I need a carrier for a robot's steering servo and its idler, 500 a year, that can be taken out from below with everything on it. Datum is the middle of the carrier, x across, y along, top face against the frame.

The frame has M4 threads at x ±25, y -105, 0 and 105, and openings above the servo and the idler. Room is 120 x 290 mm. The servo's case is 30 x 66 mm, centred at (0, -70.5). It stands up through the carrier with its ears on the top face, and its four M4 holes are 17.8 x 75 mm apart.

An idler pivot at (0, 87) and a stop at (0, 65) hang below on M5 screws, each on a post 18 mm across. They must stay tight. The servo stalls at 3.9 N m. The linkage then pulls the idler sideways with up to 530 N, in effect 19 mm below the carrier's underside.

Everything lies in one plane, so a flat plate will do, and the idler sets its thickness. Its pull makes 530 N x 19 mm = 10.1 N m. Across the plate at the pivot hole, 64 mm wide less 5.1, a 3 mm thickness sees at most 114 MPa. 5052-H32 yields at about 190 MPa, and 2 mm would be well past that.

It is laser-cut, 64 x 232 mm, which leaves metal outside all six frame screws. I leave it bare: there is no paint under the posts to creep, and aluminium doesn't need any indoors.

The servo's opening is 30.6 x 66.6 mm, so the case drops in with 0.3 mm a side and the ears carry the torque. The two M5 holes are drilled to 5.1 mm, because they set the linkage's geometry. The M4 holes are 4.5 mm.

CAD program (OpenSCAD, mm):

```openscad
// Steering plate. Carries servo, idler and stop, and drops from under the frame with them. Its underside lies at z = 0, its top face at z = 3.

$fn = 96;

BAR = 3;
M4_HOLE = 4.5;
M5_HOLE = 5.1;  // close and bare, as the M5 screws place the idler's pivot and the stop
CRANK_Y = 87;
STOP_R = 22;
STOP_HEADING = -90;
SERVO_CASE = [30, 66];
SERVO_AXIS_IN = 16.5;
SERVO_HOLES = [17.8, 75];
SERVO_MID = SERVO_CASE[1] / 2 - SERVO_AXIS_IN;
STEERING_PLATE = [64, 232];
PLATE_HOLES = [50, 105];

function polar(length, degrees) = length * [cos(degrees), sin(degrees)];

IDLER_AT = [0, CRANK_Y];
STOP_AT = IDLER_AT + polar(STOP_R, STOP_HEADING);

module rounded_rectangle(size, r) {
    offset(r = r)
        square([size[0] - 2 * r, size[1] - 2 * r], center = true);
}

module grid(spacing, columns, rows) {
    for (i = [0 : columns - 1], j = [0 : rows - 1])
        translate([(i - (columns - 1) / 2) * spacing[0], (j - (rows - 1) / 2) * spacing[1]])
            children();
}

linear_extrude(height = BAR)
    difference() {
        rounded_rectangle(STEERING_PLATE, 5);
        translate([0, SERVO_MID - CRANK_Y]) {
            rounded_rectangle([SERVO_CASE[0] + 0.6, SERVO_CASE[1] + 0.6], 1.5);
            grid(SERVO_HOLES, 2, 2)
                circle(d = M4_HOLE);
        }
        for (at = [IDLER_AT, STOP_AT])
            translate(at)
                circle(d = M5_HOLE);
        grid(PLATE_HOLES, 2, 3)
            circle(d = M4_HOLE);
    }
```
